Every card carries three printed identities: serial number, part number and port address. One blank should serve for all three, which makes 300,000 a year. Two go on the board's solder mask and one on the plated face of the bracket. The free areas differ, but each offers at least 43 x 10 mm of flat surface. The text and a bar code must stay readable for the card's life in moving air at 55 °C, and the corners must not lift when people handle the card. They are applied last, after all soldering.

Since they go on after soldering, the labels only have to bear warmth and handling. White polyester 0.1 mm thick does that where paper would wear, and it gives print a good contrast.

I make the blank 31.75 x 6.35 mm. That fits each of the three areas with room for placing it by hand, and its long shape suits a line of text or a bar code. The corners are rounded to 1 mm, because a sharp corner is the first to catch and peel. A steel-rule die cuts the outline, and one die serves all three prints.

The part in OpenSCAD (millimetres):

```openscad
// Label.

$fn = 96;

label_l = 31.75;
label_w = 6.35;
label_t = 0.1;
label_r = 1;

linear_extrude(label_t)
    offset(r = label_r)
        square([label_l - 2 * label_r, label_w - 2 * label_r], center = true);
```
